Fixed to the body of a pocket monocular, this tube guides the sliding eyepiece. Datum: the body's face under its shoulder, z toward the eye.

- Body: M15 x 0.5 thread from z -1.2 to -5.5, floor at -6.3.
- Lens cell, inside: a collar with a 13 mm two-start trapezoidal thread, pitch 1 mm, 0.45 mm deep, then a plain 11.95 mm barrel. The collar's rear end stands at z 3.3. It travels 0.8 mm in, where the floor stops it, and 4.9 mm out, where this tube must stop it.
- Focus ring, outside, moving with the cell: 15 mm bore. Its front edge stands at z 6.3 and an inner step at z 13.3. No gap may open to dust.
- A cover stands 9.2 mm from the axis.

The user may twist with 0.5 Nm against the stop. 50,000 a year.

The cell needs a thread to move it, a guide to keep it straight and a stop. One lip does the last two. It is 4 mm long with a 12 mm H7 bore, and its front face at z 8.2 catches the collar after 4.9 mm. The cell must therefore go in from the body end, where the thread has a lead-in. A 1.5 mm relief before the lip lets the threading tool run out.

Outside, a 14.8 mm nose ends at z 12.2. At the outer stop the ring's edge is at z 11.2 and still covers 1 mm of it. At the inner stop the step is 0.3 mm clear. The 16 mm body forms the shoulder and stays clear of the cover.

I turn it from 6061-T6 and polish it. The 4.7 mm spigot engages about 3 mm of thread. With locking compound there, 0.5 Nm asks about 0.5 MPa of the bond.

CAD program (FreeCAD, mm):

```python
"""Eyepiece tube."""

import math

import FreeCAD as App
import Part
from FreeCAD import Vector

REAR_BOSS_H = 2.5
PORT_D = 15
PORT_FLOOR = 3.8
GROOVE_W = 0.4  # seam line as wide as the thinnest blade
BREAK = 0.2
TUBE_D, TUBE_L, TUBE_SEAM, SEAM_DEPTH = 16, 5.2, 2.3, 0.1
NOSE_D, NOSE_L = 14.8, 7  # stays under the ring's skirt at every setting
FOCUS_D, FOCUS_PITCH, FOCUS_STARTS = 13, 1, 2  # trapezoidal helicoid in damping grease, self-locking at 2.9 degrees
FOCUS_DEPTH, FOCUS_ROOT, FOCUS_ANGLE, FOCUS_PLAY = 0.45, 0.38, 30, 0.1  # 0.03 of play between the flanks
FOCUS_LEAD, NUT_D = FOCUS_PITCH * FOCUS_STARTS, FOCUS_D + FOCUS_PLAY
TUBE_SPIGOT, GUIDE_D, LIP_T, LIP_RELIEF = 4.7, 12, 4, 1.5  # the lip guides the cell and stops its collar
FOCUS_IN = 0.8
CELL_AT = FOCUS_IN - REAR_BOSS_H - PORT_FLOOR
NOSE_END = TUBE_L + NOSE_L
LIP_AT = NOSE_END - LIP_T


def turned(outline):
    """A round piece from its (diameter, z) corners."""
    points = [Vector(d / 2, 0, z) for d, z in outline]
    face = Part.Face(Part.makePolygon(points + points[:1]))
    return face.revolve(Vector(0, 0, 0), Vector(0, 0, 1), 360)


def spigot(length, d=PORT_D):
    """The M15 x 0.5 end that screws into the body, up to its shoulder."""
    return [(d - 4 * BREAK, -length), (d, 2 * BREAK - length), (d, 0)]


def groove(d, z, depth):
    """A fine groove from z upward in the diameter d; a negative depth sinks it into an outer face."""
    return [(d, z), (d + 2 * depth, z), (d + 2 * depth, z + GROOVE_W), (d, z + GROOVE_W)]


def helicoid(crest, root, start, end):
    """The grooves of the focus thread, turn by turn; one of them passes the x axis at z = start."""
    rise = 1.2 * (crest - root) / 2
    half = FOCUS_ROOT / 2 + abs(rise) * math.tan(math.radians(FOCUS_ANGLE / 2))
    path = Part.Wire(Part.makeHelix(FOCUS_LEAD, FOCUS_LEAD, root / 2))
    points = [
        Vector(root / 2, 0, -FOCUS_ROOT / 2),
        Vector(root / 2 + rise, 0, -half),
        Vector(root / 2 + rise, 0, half),
        Vector(root / 2, 0, FOCUS_ROOT / 2),
    ]
    profile = Part.makePolygon(points + points[:1])
    turn = path.makePipeShell([profile], True, True)
    return [
        turn.translated(Vector(0, 0, start + k * FOCUS_PITCH))
        for k in range(-FOCUS_STARTS - 1, math.ceil((end - start) / FOCUS_PITCH) + 1)
    ]


NOSE = [(TUBE_D, TUBE_L - BREAK), (TUBE_D - 2 * BREAK, TUBE_L), (NOSE_D, TUBE_L), (NOSE_D, NOSE_END - BREAK), (NOSE_D - 2 * BREAK, NOSE_END)]
NUT_MOUTH = [(NUT_D + FOCUS_PLAY, -TUBE_SPIGOT), (NUT_D - 2 * FOCUS_DEPTH, FOCUS_DEPTH - TUBE_SPIGOT)]  # lead-in of the focus thread

end, core, relief = LIP_AT - LIP_RELIEF, NUT_D - 2 * FOCUS_DEPTH, NUT_D + FOCUS_PLAY
outside = [*spigot(TUBE_SPIGOT), (TUBE_D, 0), *groove(TUBE_D, TUBE_SEAM, -SEAM_DEPTH), *NOSE]

nut = turned([*NUT_MOUTH, (core, end), (relief, end)])
for turn in helicoid(core, NUT_D, CELL_AT - FOCUS_PITCH / 2, end):
    nut = nut.cut(turn)

tube = turned([*outside, (GUIDE_D, NOSE_END), (GUIDE_D, LIP_AT), (relief, LIP_AT), (relief, -TUBE_SPIGOT)]).fuse(nut)

result = tube
Part.show(result)
```
